- Carries the heel lever of a powered test foot and guides its rope. X forward, Y up, Z across; origin on the ankle axis, mid-plane.
- Bridge above: underside Y 24; M5 threads at X 2 and 28; 3 mm dowels at X -6, Z ±6.
- Heel joint at (56, -6): 8 mm shaft, two 12 x 10 mm needle bearings; lever and washers 15.6 mm wide.
- Lever's upper stop: Y 6, X 12 to 19, upward 4.0 kN; bearings pull down 2.4 kN. Ground load 1,620 N at X -45.
- Pulley at (132, 54.5): 18 mm across, 15.5 wide, 4 mm axle. Bumper at (111.5, 46): 12 mm, M4 screw.
- Conduit housing, 28 x 28 mm, at X 125, Y 72; screws 8.3 mm either side.
- Rope: 3 mm, through the housing's middle at X 125; pulls with 2,350 N at most, and the conduit presses down as hard.
- Encoder housing on +Z: 17 mm pilot; M2 screws at radius 12, 25° and 155°.
- Return-band post: M4, rear face, Y 14.
- Sensor leads: three on each wall's outer face at (50, 21), under a 2.5 mm cable tie.
- Two a year, indoors.

The part must hold bearings, pulley and conduit in line while the lever swings between them. That makes it a fork: two 4 mm walls with a 16 mm slot, milled from one block of 7075-T6, so that nothing between joint and conduit can shift.

The stop load goes into a solid roof 18 mm thick under the bridge. Two countersunk M5 screws pass up through it. The ground load tries to tip the joint about its rear edge at X -12: 1,620 N x 33 mm = 53 Nm. At 5 kN each, the screws hold 5,000 x (14 + 40) mm = 270 Nm.

A 4 mm wall is too short for a 10 mm bearing, so 17 mm bosses stand out 6.5 mm and leave 2.5 mm of metal round each seat. The +Z boss also pilots the encoder housing.

A 6 mm plate closes the top and widens to 28 mm for the conduit housing. Each wall also has two 3 mm holes, 7 mm apart, for the tie round its sensor leads.

The part in OpenSCAD (millimetres):

```openscad
// Front tower.

$fn = 96;

HEEL_PIVOT = [56, -6];  // so far forward, the heel gives its 50 mm of travel with a short swing of its rope arm
HEEL_POST_Y = 14;
HEEL_POST_HOLE = [7.5, 9];  // thread and depth
NEEDLE_OD = 12;
PRESS = 0.04;
CAP_SCREW_R = 12;
CAP_SCREW_ANGLES = [25, 155];  // where a key reaches them from outside the wall
LEAD_IN = 0.4;
FORK_W = 24;
SLOT_W = 16;
SLOT_R = 5.2;
DECK = 24;
BOSS_D = 17;
BOSS_H = 6.5;
ROOT = [-12, 36];
ROOF = 6;
TOP = 72;
PLATE = 6;
CONDUIT = 125;
PULLEY = [132, 54.5];
BUMPER = [111.5, 46];
SCREWS = [2, 28];
DOWELS = -6;
HEAD_W = 28;  // the front tower's square top plate
TOWER_OUTLINE = [  // x, y, corner radius
    [ROOT[0], DECK, 0],
    [ROOT[0], ROOF, 0],
    [17.5, ROOF, 5],
    [17.5, -18.5, 12],
    [70.5, -18.5, 12],
    [70.5, 4, 12],
    [108.5, 36.5, 20],
    [CONDUIT + HEAD_W / 2, 51, 7],
    [CONDUIT + HEAD_W / 2, TOP, 0],
    [CONDUIT - HEAD_W / 2, TOP, 0],
    [CONDUIT - HEAD_W / 2, 65.5, 4.2],
    [39, DECK, 5]
];
DOWEL_SLIP = 3.02;
DOWEL_Z = 6;
LEAD_TIE_AT = [50, 21];  // where three sensor leads are tied to each wall of the front tower
LEAD_TIE_HOLES = [7, 3];  // pitch and size of the holes
PULLEY_AXLE = 4;
END_SCREW_X = 8.3;
CLEARANCE_M2 = 2.4;
CLEARANCE_M4 = 4.5;
CLEARANCE_M5 = 5.5;
PITCH_M4 = 0.7;
CSK_M5 = 11.2;  // ISO 10642 head
DRILL_POINT = 0.3;  // of its diameter, at 118 degrees
SINK = 0.2;  // countersunk heads lie so far under the face
BOSS_Z = FORK_W / 2 + BOSS_H;
eps = 0.01;

function unit(v) = v / norm(v);

// The points of one corner p between its neighbours, rounded to radius r.
function corner(before, p, after, r) =
    r == 0 ? [p] :
    let (
        a = unit(before - p),
        b = unit(after - p),
        half = acos(a * b) / 2,
        centre = p + unit(a + b) * r / sin(half),
        from = p + a * r / tan(half) - centre,
        start = atan2(from[1], from[0]),
        sweep = sign(cross(b, a)) * (180 - 2 * half),
        steps = ceil($fn * abs(sweep) / 360)
    )
    [for (i = [0:steps]) centre + r * [cos(start + sweep * i / steps), sin(start + sweep * i / steps)]];

function xy(c) = [c[0], c[1]];

// A polygon with a radius at each corner.
module outline(corners) {
    n = len(corners);
    polygon([for (i = [0:n - 1])
        each corner(xy(corners[(i + n - 1) % n]), xy(corners[i]), xy(corners[(i + 1) % n]), corners[i][2])]);
}

// A solid of revolution about Z from [radius, z] corners.
module lathe(profile) {
    rotate_extrude() polygon(profile);
}

// A through bore about Z, centred, with a lead-in at each end.
module bore(d, length, lead = LEAD_IN) {
    r = d / 2;
    z = length / 2;
    lathe([[0, -z - eps], [r + lead, -z - eps], [r + lead, -z], [r, lead - z],
           [r, z - lead], [r + lead, z], [r + lead, z + eps], [0, z + eps]]);
}

// A hole that goes down from z = 0 under a 90 degree cone.
module countersink(d, mouth, depth) {
    lathe([[0, 3], [0, -depth - eps], [d / 2, -depth - eps], [d / 2, (d - mouth) / 2], [mouth / 2, 0], [mouth / 2, 3]]);
}

// A tapped hole that goes down from z = 0 and ends in the drill's point.
module blind_thread(d, pitch, thread, depth) {
    core = (d - pitch) / 2;
    lathe([[0, eps], [0, -depth - 2 * DRILL_POINT * core], [core, -depth], [core, -thread], [d / 2, -thread], [d / 2, eps]]);
}

// Two walls with bearing bosses, joined by a root under the bridge and by the tower's top plate.
difference() {
    union() {
        linear_extrude(FORK_W, center = true) outline(TOWER_OUTLINE);
        translate(HEEL_PIVOT) cylinder(d = BOSS_D, h = 2 * BOSS_Z, center = true);
        translate([CONDUIT - HEAD_W / 2, TOP - PLATE, -HEAD_W / 2]) cube([HEAD_W, PLATE, HEAD_W]);
    }

    translate(HEEL_PIVOT) bore(NEEDLE_OD - PRESS, 2 * BOSS_Z);
    translate([-150, ROOF - 60, -SLOT_W / 2]) cube([300, 60, SLOT_W]);

    // the window between the walls of the tower
    translate([ROOT[1] + 75, TOP - PLATE, 0])
        rotate([90, 0, 0])
            linear_extrude(TOP)
                offset(r = SLOT_R) square([150 - 2 * SLOT_R, SLOT_W - 2 * SLOT_R], center = true);

    translate(PULLEY) bore(PULLEY_AXLE, FORK_W);
    translate(BUMPER) cylinder(d = CLEARANCE_M4, h = 2 * FORK_W, center = true);

    for (angle = CAP_SCREW_ANGLES)
        translate([HEEL_PIVOT[0] + CAP_SCREW_R * cos(angle), HEEL_PIVOT[1] + CAP_SCREW_R * sin(angle), FORK_W / 2])
            cylinder(r = 1, h = FORK_W / 2, center = true);  // M2

    for (z = [-DOWEL_Z, DOWEL_Z])
        translate([DOWELS, DECK, z])
            rotate([-90, 0, 0])
                countersink(DOWEL_SLIP, DOWEL_SLIP + 2 * LEAD_IN, DECK - ROOF);

    for (hole = [[0, CLEARANCE_M4], [-END_SCREW_X, CLEARANCE_M2], [END_SCREW_X, CLEARANCE_M2]])
        translate([CONDUIT + hole[0], TOP + eps, 0])
            rotate([90, 0, 0])
                cylinder(d = hole[1], h = PLATE + 2 * eps);

    for (x = SCREWS)
        translate([x, ROOF, 0])
            rotate([90, 0, 0])
                countersink(CLEARANCE_M5, CSK_M5 + 2 * SINK, DECK - ROOF);

    for (side = [-1, 1])
        translate([LEAD_TIE_AT[0] + side * LEAD_TIE_HOLES[0] / 2, LEAD_TIE_AT[1], 0])
            cylinder(d = LEAD_TIE_HOLES[1], h = 2 * FORK_W, center = true);

    // for the heel band's post
    translate([ROOT[0], HEEL_POST_Y, 0])
        rotate([0, -90, 0])
            blind_thread(4, PITCH_M4, HEEL_POST_HOLE[0], HEEL_POST_HOLE[1]);
}
```
